Design the rear wall of a small aerial camera. It closes the housing, holds the lens and sensor module, and takes away the sensor's heat.

Datum: the housing's flat rear edge, on the lens axis; ahead means toward the lens.

- Housing: 36.6 mm wide and 35.2 mm high, wall 1.4 mm, each corner cut off by 8.3 mm across and 8.8 mm down. An M1.6 x 5 countersunk screw comes in square through the middle of each cut corner, 2.5 mm ahead.
- Module: 34 g, with two ears 13.4 mm left and right of the axis, undersides 3.8 mm ahead, each 1 mm thick, for M1.6 x 4 screws. Its back is 1.5 mm ahead. Its body is 24 mm square, with corners of 8 mm radius and a round recess 5 mm across under each ear.
- Heat: 1.5 W, through a soft pad 16 x 16 mm, 5 W/mK.
- The camera tilts about an axis 14 mm ahead; nothing may reach beyond 25 mm from it.
- Outdoors, up to 40 °C, 4,000 a year.

The sensor's 1.5 W has to leave through this wall, so it is aluminium. Die casting gives the plate, its lugs and posts in one piece; only the threads are cut afterwards, and then it is painted.

The plate is 2 mm thick with edges bevelled at 25°. Its corners stay about 23 mm from the tilt axis. The pad fills the 1.5 mm gap to the module, where the heat costs only 1.5 x 0.0015 / (5 x 0.000256) = 1.8 °C.

Two posts, 4.4 mm across and 3.8 mm high, carry the module's ears. Their threaded holes are 3.6 mm deep and blind, so no hole shows outside or lets dust in. The screws enter 3 mm.

Four lugs stand 4.7 mm ahead of the plate, just inside the cut corners, with 0.1 mm to the housing's wall. The housing screws thread into them from the side, so the back face stays free of screw heads.

CAD program (build123d, mm):

```python
"""Camera back. The origin is on the tilt axis, 14 mm ahead of the housing's rear edge; +z points ahead, toward the lens."""

import math
from build123d import *

CUT = Mode.SUBTRACT
SIDES = (1, -1)
WALL, DRAFT = 1.4, 1.0
CAMERA = ((10, -17.6, 4), (18.3, -8.8, 4), (18.3, 8.8, 4), (10, 17.6, 4))
CAMERA_REAR = -14
CAMERA_BACK = 2
CAMERA_SCREWS = -11.5


def lean(length, angle=DRAFT):
    return abs(length) * math.tan(math.radians(angle))


def outline(corners, z=0.0, inset=0.0):
    """A polygon of (x, y, corner radius), moved in by inset."""
    points = [Vector(c[0], c[1], z) for c in corners]
    hand = math.copysign(1, sum(a.cross(b).Z for a, b in zip(points, points[1:] + points[:1])))
    arcs, edges = [], []
    for k, corner in enumerate(corners):
        u, v = (points[k] - points[k - 1]).normalized(), (points[(k + 1) % len(points)] - points[k]).normalized()
        turn, left = math.atan2(u.cross(v).Z, u.dot(v)), Vector(0, 0, 1).cross(u + v).normalized()
        tip = points[k] + left * (hand * inset / math.cos(turn / 2))
        r = max(corner[2] - hand * math.copysign(1, turn) * inset, 0.3) if len(corner) > 2 and corner[2] else 0
        run = r * abs(math.tan(turn / 2))
        arcs.append((tip - u * run, tip + left * math.copysign(r / math.cos(turn / 2) - r, turn), tip + v * run, r))
    for (a, m, b, r), after in zip(arcs, arcs[1:] + arcs[:1]):
        edges += [Edge.make_three_point_arc(a, m, b)] if r else []
        edges += [Edge.make_line(b, after[0])] if (after[0] - b).length > 1e-6 else []
    return Wire(edges)


def rect(x0, x1, y0, y1, r=0):
    return [(x0, y0, r), (x1, y0, r), (x1, y1, r), (x0, y1, r)]


def centred(w, h, r=0, x=0, y=0):
    return rect(x - w / 2, x + w / 2, y - h / 2, y + h / 2, r)


def both(half):
    return [*half, *((-c[0], *c[1:]) for c in half[::-1] if c[0])]


def pairs(*spots):
    return [(side * s[0], *s[1:]) for s in spots for side in SIDES]


def prism(corners, z0, z1, draft=0.0, inset=0.0):
    """From z0 to z1; with draft it narrows toward z1."""
    if not draft:
        return Solid.extrude(Face(outline(corners, z0, inset)), (0, 0, z1 - z0))
    return Solid.make_loft([outline(corners, z0, inset), outline(corners, z1, inset + lean(z1 - z0, draft))], ruled=True)


def rod(a, b, d, draft=0.0):
    """d across at a; with draft it narrows toward b."""
    a, b = Vector(a), Vector(b)
    at, length = Plane(a, z_dir=b - a), (b - a).length
    return Solid.make_cone(d / 2, d / 2 - lean(length, draft), length, at) if draft else Solid.make_cylinder(d / 2, length, at)


def post(spot, z0, z1, d, draft=0.0):
    return rod((*spot[:2], z0), (*spot[:2], z1), d, draft)


def camera_screws():
    """Head and inward direction of the four screws in the housing's chamfers; the lens looks along z."""
    a, b = Vector(CAMERA[3][:2]), Vector(CAMERA[2][:2])
    way = Vector((b - a).Y, -(b - a).X).normalized()
    head = (a + b) / 2 + way * lean(CAMERA_SCREWS - CAMERA_REAR, 0.6)
    return [((i * head.X, j * head.Y, CAMERA_SCREWS), (i * way.X, j * way.Y, 0)) for i in SIDES for j in SIDES]


MODULE_SCREWS = (13.4, 0)
MODULE_SEAT = CAMERA_REAR + 3.8
machined = True

with BuildPart() as back:
    add(prism(both(CAMERA), CAMERA_REAR, CAMERA_REAR - CAMERA_BACK, 25))
    for head, way in camera_screws():
        lug = Vector(head) + Vector(way) * (WALL + 1.75)
        add(Pos(lug.X, lug.Y) * Rot(0, 0, math.degrees(math.atan2(way[1], way[0]))) * prism(centred(3.3, 5, 0.8), CAMERA_REAR, CAMERA_SCREWS + 2.2, 1.5))
    add([post(p, CAMERA_REAR, MODULE_SEAT, 4.4, 2) for p in pairs(MODULE_SCREWS)])
    if machined:
        add([rod(Vector(head) + Vector(way), Vector(head) + Vector(way) * 6, 1.6) for head, way in camera_screws()] + [post(p, 0, MODULE_SEAT - 3.6, 1.6) for p in pairs(MODULE_SCREWS)], mode=CUT)

result = back.part
```
